The tail of a floor robot needs an upright cover around two castors, 20 a year, that stands kicks and damp floors and comes off to reach a battery. Measured from the drive axle at mid-length, the centre plane and the floor, the castors pivot 335 mm behind and 200 mm to each side and sweep a radius of 89 mm; the side covers end 255 mm behind the axle with their outer faces 267 mm out; a floor plate lies on top at 164 mm, is welded to the cover and holds it to the chassis by four screws. On each side an ultrasonic sensor looks out through three 12 mm openings at 24 mm pitch, centred 327 mm behind and 122 mm up. The cover must clear a 1:12 ramp by staying 30 mm off the floor, and turn within a 600 mm radius.

The castors set the width. They reach 289 mm from the centre plane, so the outer face stands at 300 mm and leaves nearly 10 mm inside the sheet. From there the wall steps in to meet the side covers at 267 mm.

One strip of 1.5 mm DC01 steel, laser-cut and bent six times, makes the whole wall without a joint. DC01 folds well at the 3 mm inside radius of the upright corners, and the bends stiffen the thin sheet against kicks. Powder coat keeps the damp off.

The rear corners are cut by a slanting facet, which brings the swept radius down from 551 mm to about 526 mm.

The wall is 129 mm high, from 35 mm above the floor to the underside of the floor plate. Three 12 mm holes on each side serve the sensors.

CAD program (FreeCAD, mm):

```python
"""Rear skirt. z = 0 is its lower edge, 35 mm above the floor; y points to the rear."""

import math

import FreeCAD as App
import Part
from FreeCAD import Vector

NOSE_X, NOSE_Y = 190, 462  # where the flat of nose and tail ends
POD_X, CORNER_Y, POD_Y = 300, 432, 275  # the wide pod at each end
FLANK_X, FLANK_Y = 267, 256  # the recessed flank between the pods
SKIRT_Z = 35
CHASSIS_Z = 164
SKIN, CORNER_R = 1.5, 3  # cover sheet, and its inside radius at upright corners
SMALL_SONAR = (24, 12)
POD_SONAR_Y, POD_SONAR_Z = 327, 122
SIDES = (-1, 1)  # left and right, or front and rear


def inside_wall(x, y, z, inward):
    """A place on the inner face of an upright cover whose outer face passes through x, y: z points inward, y up."""
    inward = Vector(*inward)
    up = Vector(0, 0, 1)
    return App.Placement(Vector(x, y, z) + inward * SKIN, App.Rotation(up.cross(inward), up, inward, "ZXY"))


POD_SONARS = [inside_wall(side * POD_X, end * POD_SONAR_Y, POD_SONAR_Z, (-side, 0, 0)) for end in SIDES for side in SIDES]


def folded(line, thickness, radius):
    """The section of a folded sheet: one face follows line, the metal lies to its left, and each bend has that inside radius."""
    points = [Vector(x, y, 0) for x, y in line]
    ways = [(b - a).normalize() for a, b in zip(points, points[1:])]
    lefts = [Vector(-way.y, way.x, 0) for way in ways]
    mitres = [(a + b) * (1 / (1 + a.dot(b))) for a, b in zip([lefts[0], *lefts], [*lefts, lefts[-1]])]
    back = [point + mitre * thickness for point, mitre in zip(points, mitres)]

    # Corner radii, with sharp corners at the two ends of the sheet
    radii, back_radii = [0], [0]
    for a, b in zip(ways, ways[1:]):
        turns_left = a.cross(b).z > 0
        radii.append(radius + thickness * turns_left)
        back_radii.append(radius + thickness * (not turns_left))
    radii.append(0)
    back_radii.append(0)

    corners = points + back[::-1]
    corner_radii = radii + back_radii[::-1]
    edges = []
    start = corners[0]
    for k in range(1, len(corners)):
        corner, r = corners[k], corner_radii[k]
        if r == 0:
            edges.append(Part.LineSegment(start, corner).toShape())
            start = corner
            continue
        to_last = (corners[k - 1] - corner).normalize()
        to_next = (corners[(k + 1) % len(corners)] - corner).normalize()
        half_angle = to_last.getAngle(to_next) / 2
        setback = r / math.tan(half_angle)
        middle = corner + (to_last + to_next).normalize() * (r / math.sin(half_angle) - r)
        arc_start, arc_end = corner + to_last * setback, corner + to_next * setback
        edges.append(Part.LineSegment(start, arc_start).toShape())
        edges.append(Part.Arc(arc_start, middle, arc_end).toShape())
        start = arc_end
    edges.append(Part.LineSegment(start, corners[0]).toShape())
    return Part.Face(Part.Wire(edges))


def pod_line(end):
    """The outer face of the front (-1) or rear (1) pod, anticlockwise from above."""
    half = [(FLANK_X, FLANK_Y), (POD_X, POD_Y), (POD_X, CORNER_Y), (NOSE_X, NOSE_Y)]
    return [(end * x, end * y) for x, y in half + [(-x, y) for x, y in half[::-1]]]


def pod_wall(end, height):
    """A pod's upright wall, standing on z = 0."""
    return folded(pod_line(end), SKIN, CORNER_R).extrude(Vector(0, 0, height))


def drills(places, diameter, depth=10):
    """Round bars along the z of each place, reaching depth both ways: they cut holes through thin walls."""
    bar = Part.makeCylinder(diameter / 2, 2 * depth, Vector(0, 0, -depth))
    return Part.makeCompound([bar.transformed(place.toMatrix()) for place in places])


def sonar_holes(places, size, base):
    """Three holes at each place, for a piece whose origin lies at the height base."""
    pitch, diameter = size
    drop = App.Placement(Vector(0, 0, -base), App.Rotation())
    steps = [App.Placement(Vector(k * pitch, 0, 0), App.Rotation()) for k in (-1, 0, 1)]
    return drills([drop * place * step for place in places for step in steps], diameter)


skirt = pod_wall(1, CHASSIS_Z - SKIRT_Z)
skirt = skirt.cut(sonar_holes(POD_SONARS[2:], SMALL_SONAR, SKIRT_Z))

result = skirt
Part.show(result)
```
